Inside the hollow spindle of a cable-stripping head, a tube slides 34 mm forward to push a cone that closes the blades. It turns with the head at up to 1000 rpm. Positions are from the rear face of the cone's hub, tube drawn back.

- Cone: 20 mm bore, 52 mm long, ahead of the datum; it pushes back with up to 724 N.
- Sprung ring: slides on the tube ahead of the cone; its front face has to be stopped 102 mm ahead, against about 147 N.
- Spindle: two 20 mm plain bushes, 6 to 31 mm and 163 to 188 mm behind.
- Drive: a 6203 bearing, 17 x 40 x 12 mm, front face 240 mm behind, pushes and pulls the tube.
- A stop rod, 7.94 mm across, slides through the tube and needs guiding near both ends.
- Room: a stop comes to 142 mm ahead, and the tube slides its 34 mm toward it; a post stands 286 mm behind.
- 150 a year, no lubrication inside.

A rod has to run through the part that pushes the cone, which makes it a tube. I turn it from seamless 42CrMo4 tube, 370 mm long, and grind the outside centreless to 19.96 mm, so that it slides in the spindle's two bushes.

The bore is 9 mm, with a 10 mm seat at each end for a dry bush 8 mm long. The rod touches only these bushes and has 0.5 mm of air around it in between, so the long bore needs no fine finish.

Cone and sprung ring are each held by a circlip in a 19 mm groove, which lets them slide on from the front. The cone's groove has a shoulder of π/4 x (19.96² - 19²) = 29 mm², so 724 N presses on it with 25 MPa.

At the rear the tube steps down to 17 mm. The step takes the bearing's push, and an M17 x 1 nut behind the bearing takes the pull. The front end stops 2 mm short of the length stop.

The part in CadQuery (millimetres):

```python
"""Thrust tube, drawn back. z runs to the rear; the rear face of the cone's hub, from which the brief counts, is at z = 376."""

import cadquery as cq

BUSHES = {8: (10, 8), 12: (14, 15), 16: (18, 15), 20: (23, 25), 40: (44, 40)}  # wrapped bushes, ISO 3547: outside, length
CIRCLIP_GROOVE = 19
CIRCLIP_GROOVE_W = 1.3
LEAD_IN = 0.4
RUNNING = 0.02
YOKE_S1 = 628
YOKE_BEARING_W = 12
WEDGE_S = 274
CONE_S = 324
CONE_HUB = 52
TUBE_D, TUBE_BORE, TUBE_END_D, TUBE_S0, TUBE_S1 = 20, 9, 17, 270, 640  # thrust tube

TUBE_SEAT, TUBE_PILOT = YOKE_S1 - YOKE_BEARING_W, (9.8, 10)
TUBE_GROOVES = [(CIRCLIP_GROOVE, WEDGE_S - CIRCLIP_GROOVE_W, WEDGE_S), (CIRCLIP_GROOVE, CONE_S + CONE_HUB, CONE_S + CONE_HUB + CIRCLIP_GROOVE_W),
                (TUBE_END_D - 1.6, YOKE_S1 - 2, YOKE_S1)]  # DIN 471 twice, thread relief

r, bore, end = TUBE_D / 2 - RUNNING, TUBE_BORE / 2, TUBE_END_D / 2
tube = (
    cq.Workplane("XZ")
    .polyline([(bore, TUBE_S0), (r - 0.5, TUBE_S0), (r, TUBE_S0 + 0.5), (r, TUBE_SEAT), (end, TUBE_SEAT), (end, TUBE_S1 - 0.8), (end - 0.8, TUBE_S1), (bore, TUBE_S1)])  # seat 6203, M17 x 1
    .close()
    .revolve(360, (0, 0, 0), (0, 1, 0))
)

for d, z0, z1 in TUBE_GROOVES:
    tube = tube.cut(cq.Workplane("XY", origin=(0, 0, z0)).circle(d / 2 + 2).circle(d / 2).extrude(z1 - z0))

bush_d, bush_length = BUSHES[8]
pilot_d, pilot_depth = TUBE_PILOT
for face in ("<Z", ">Z"):
    tube = (
        tube.faces(face)
        .workplane(origin=(0, 0, 0))
        .cboreHole(pilot_d, bush_d, bush_length, pilot_depth)  # run-out for the reamer
        .faces(face)
        .edges(cq.selectors.RadiusNthSelector(0))
        .chamfer(LEAD_IN)
    )

result = tube
```
